- Turning pin between a caster's fork and the two bearings above it.
- Datum: the underside of the fork's 6 mm top plate, z up. The plate has a 32.4 mm hole and four M6 screws from above on a 54 mm circle.
- Bearings 25 × 52 × 15: inner rings at z = 16 to 31 and 75 to 90, with a loose spacer between them. A self-locking M20 nut, 24 mm high, clamps the stack from above.
- The top of the tyre turns 54 mm below the datum.
- Load with shock: 1.6 kN upward at 132 mm from the axis, so 211 N m of bending.
- Unlimited slow turning, outdoors.
- Yearly need: 20.

Bending governs. It is greatest just under the lower bearing, where the pin steps down to 25 mm: 211,000 / (π × 25³ / 32) = 138 MPa. A 20 mm pin would see 269 MPa, too near C45's yield for a stepped part that meets shocks. So 25 mm it is, turned from C45 in one piece with its flange and zinc plated. With a sharp inner corner at the step, at z = 16, the 138 MPa would peak at three times as much or more and could start a crack. So the corner has a 0.8 mm radius: the peak is then about 2.1 × 138 = 290 MPa, just under C45's yield of some 305 MPa, and the ring's 1 mm chamfer still clears it.

The flange is 66 mm across and 8 mm thick, and lies under the fork's plate, so the four screws carry the wheel's push and tipping, up to about 2.4 kN each. It is tapped M6 right through. A 32 mm collar passes the plate's hole and ends at z = 16 as the lower ring's shoulder.

The 25 mm seat stops 3 mm short of the upper ring's top, so the nut presses on the ring and not on the pin. A 16.6 mm relief separates seat and thread. The nut's face is only about 28 mm across, and the ring's chamfer takes up the first 27 mm, so on the bare ring the nut would have a seat barely 0.5 mm wide. A hard steel washer between them, 21 × 32 × 2 mm, is therefore asked of the caster's designer. The relief inside it is too thin to centre it, so it needs a spigot below, 24.8 mm across and 2 mm deep, which enters the ring's bore and stays 1 mm clear of the pin's seat. The nut then ends at z = 116, and the M20 thread at z = 120, 4 mm above it, which gives the locking insert a full grip.

The model, in FreeCAD:

```python
"""Kingpin."""

import math
import FreeCAD as App
import Part
from FreeCAD import Vector


def sin(degrees):
    return math.sin(math.radians(degrees))


def cos(degrees):
    return math.cos(math.radians(degrees))


Z = Vector(0, 0, 1)
SWIVEL_Z = 507
BLOCK_OUT = 37
SWIVEL_BEARING = (25, 52, 15)
KINGPIN_FLANGE, KINGPIN_FLANGE_T, KINGPIN_COLLAR, KINGPIN_PCD = 66, 8, 32, 54
FORK_Z = 460
FORK_TOP_T = 6


def drill(shape, points, way, d, depth):
    """Holes of diameter d that enter at the points and run along way."""
    return shape.cut([Part.makeCylinder(d / 2, depth, Vector(*p), way) for p in points])


def polyline(corners):
    """The edges through the corners (radius, z) of the half section."""
    return Part.makePolygon([Vector(r, 0, z) for r, z in corners]).Edges


KINGPIN_SEAT = SWIVEL_Z - BLOCK_OUT - (FORK_Z - FORK_TOP_T)  # the lower bearing, above the flange
KINGPIN_NUT = KINGPIN_SEAT + 2 * BLOCK_OUT
KINGPIN_RADIUS = 0.8  # the radius clears the lower ring's chamfer
KINGPIN_BASE = [
    (0, -KINGPIN_FLANGE_T),
    (KINGPIN_FLANGE / 2 - 1, -KINGPIN_FLANGE_T),
    (KINGPIN_FLANGE / 2, 1 - KINGPIN_FLANGE_T),
    (KINGPIN_FLANGE / 2, -0.5),
    (KINGPIN_FLANGE / 2 - 0.5, 0),
    (KINGPIN_COLLAR / 2, 0),
    (KINGPIN_COLLAR / 2, KINGPIN_SEAT - 0.5),
    (KINGPIN_COLLAR / 2 - 0.5, KINGPIN_SEAT),
    (SWIVEL_BEARING[0] / 2 + KINGPIN_RADIUS, KINGPIN_SEAT),
]
KINGPIN_SHANK = [
    (SWIVEL_BEARING[0] / 2, KINGPIN_SEAT + KINGPIN_RADIUS),
    (SWIVEL_BEARING[0] / 2, KINGPIN_NUT - 4),
    (SWIVEL_BEARING[0] / 2 - 1, KINGPIN_NUT - 3),
    (8.3, KINGPIN_NUT - 3),
    (8.3, KINGPIN_NUT + 2),
    (10, KINGPIN_NUT + 2),
    (10, KINGPIN_NUT + 28),
    (8, KINGPIN_NUT + 30),
    (0, KINGPIN_NUT + 30),
]  # the thread allows for a 2 mm washer under the nut
KINGPIN_SCREWS = [(KINGPIN_PCD / 2 * cos(a), KINGPIN_PCD / 2 * sin(a)) for a in range(45, 360, 90)]


def make_kingpin():
    start, end = KINGPIN_BASE[-1], KINGPIN_SHANK[0]
    middle = (start[0] - KINGPIN_RADIUS * sin(45), end[1] - KINGPIN_RADIUS * cos(45))
    fillet = Part.Arc(*[Vector(r, 0, z) for r, z in (start, middle, end)]).toShape()
    profile = Part.Wire(polyline(KINGPIN_BASE) + [fillet] + polyline(KINGPIN_SHANK + KINGPIN_BASE[:1]))
    kingpin = Part.Face(profile).revolve(Vector(0, 0, 0), Z, 360)
    return drill(kingpin, [(x, y, 0) for x, y in KINGPIN_SCREWS], -Z, 6, KINGPIN_FLANGE_T)


result = make_kingpin()
Part.show(result)
```
